- Removable front of a compressor cabinet: guard, sound barrier and daily view of the oil level. One person lifts it off after opening two key latches.
- Datum: x from the machine's middle, y backward from its centre plane, z from the floor.
- Front face at y -270. Room: x -535 to -11 (a hinge), z 610 (deck) to 1,335 (roof lip).
- Deck slots for hooking in: 31 x 4, at x -445 and -103, y -253.3.
- Seal strips on a frame at y -250, 9 wide, to be pressed to 4 thick: upright at x -528, level at z 1,333.
- Latches: M22 bodies at x -462 and -59, z 1,270.
- Oil sight glass: x -128, z 799, 37 over its corners, its front at y -265.
- Motion: tilts forward at the top, then lifts out. It must not lift out while latched.
- 1,500 a year.

It has to be stiff enough to press a seal and light enough to carry, so it is a shallow pan of DC01, 1.21 thick, punched, folded and powder-coated. Some 0.43 m² of sheet at 9.5 kg/m² makes about 4 kg.

- **Depth 16.** The frame lies 20 behind the face and the seal should end at 4 thick; the pan's edge fills the rest.
- **Return lips.** The upright edges are folded in once more by 9. This stiffens them and gives the left strip a flat land in place of a sheet edge.
- **Tabs.** Two tabs, 30 wide, drop 12 into the deck's slots, so no hinge or lower latch is needed. The roof lip is only 2 above the panel, so it cannot rise the 12 it needs until the latches are open and it has been tilted.
- **Openings.** Latch holes are 22.5. The sight glass shows through a 46 hole, 4.5 clear of its corners, so oil is checked with the guard shut.

CAD program (OpenSCAD, mm):

```openscad
// Front panel. The origin is the lower left corner of its face, which lies at x -535, y -270, z 610 on the machine.

$fn = 96;

DEVICE_HOLE = 22.5;  // IEC 60947-5-1
DECK_X0 = -535;
DECK_Z = 610;
PAN_D = 16;
PANEL_T = 1.21;
PAN_LIP = 9;
PANEL_W = 522;
PANEL_H = 723;
TABS_X = [90, 432];
TAB_W = 30;
TAB_Y = 16;
LATCHES = [[-462, 1270], [-59, 1270]];  // x, z
SIGHT_X = -128;
SIGHT_Z = 799;
SIGHT_HOLE = 46;
BEND = 2 * PANEL_T;  // a panel's outside bend radius

function way(a, b) = (b - a) / norm(b - a);
function left(w) = [-w.y, w.x];

// The arc of a right-angled bend at p, from way a to way b; side is 0 on the line, 1 on the far skin.
function bend(p, a, b, t, side) =
    let (turn = sign(cross(a, b)),
         near_r = turn > 0 ? 2 * t : t,
         r = near_r - turn * side * t,
         centre = p + turn * near_r * (left(a) + left(b)),
         steps = $fn / 4)
    [for (i = [0:steps])
        let (q = 90 * i / steps)
        centre - turn * r * (left(a) * cos(q) + left(b) * sin(q))];

// One skin of the folded sheet, from the first point of line to the last.
function skin(line, t, side) =
    let (n = len(line),
         ways = [for (i = [0:n - 2]) way(line[i], line[i + 1])])
    concat(
        [line[0] + side * t * left(ways[0])],
        [for (i = [1:n - 2]) each bend(line[i], ways[i - 1], ways[i], t, side)],
        [line[n - 1] + side * t * left(ways[n - 2])]
    );

// Section of a sheet of thickness t on the left of line, bent at each corner to the inside radius t.
module folded(line, t) {
    near = skin(line, t, 0);
    far = skin(line, t, 1);
    polygon(concat(near, [for (i = [len(far) - 1:-1:0]) far[i]]));
}

// Extrudes a section drawn in y and z from x = start to x = end.
module along_x(start, end) {
    translate([start, 0, 0])
        rotate([90, 0, 90])
            linear_extrude(end - start)
                children();
}

// A face whose upright edges are folded twice.
module lipped_pan(width, height) {
    translate([0, 0, BEND])
        linear_extrude(height - 2 * BEND)
            folded([[PAN_LIP, PAN_D], [0, PAN_D], [0, 0],
                    [width, 0], [width, PAN_D], [width - PAN_LIP, PAN_D]], PANEL_T);
}

// A hole through the face, for the fitting at x, z.
module pierce(d, x, z, reach = 4) {
    translate([x - DECK_X0, 0, z - DECK_Z])
        rotate([90, 0, 0])
            cylinder(d = d, h = 2 * reach, center = true);
}

difference() {
    union() {
        lipped_pan(PANEL_W, PANEL_H);
        along_x(BEND, PANEL_W - BEND)
            folded([[PAN_D, PANEL_H], [0, PANEL_H], [0, 0], [TAB_Y - 2, 0]], PANEL_T);
        for (x = TABS_X)
            along_x(x - TAB_W / 2, x + TAB_W / 2)
                folded([[BEND, 0], [TAB_Y, 0], [TAB_Y, -12]], PANEL_T);
    }
    for (latch = LATCHES)
        pierce(DEVICE_HOLE, latch[0], latch[1]);
    pierce(SIGHT_HOLE, SIGHT_X, SIGHT_Z);
}
```
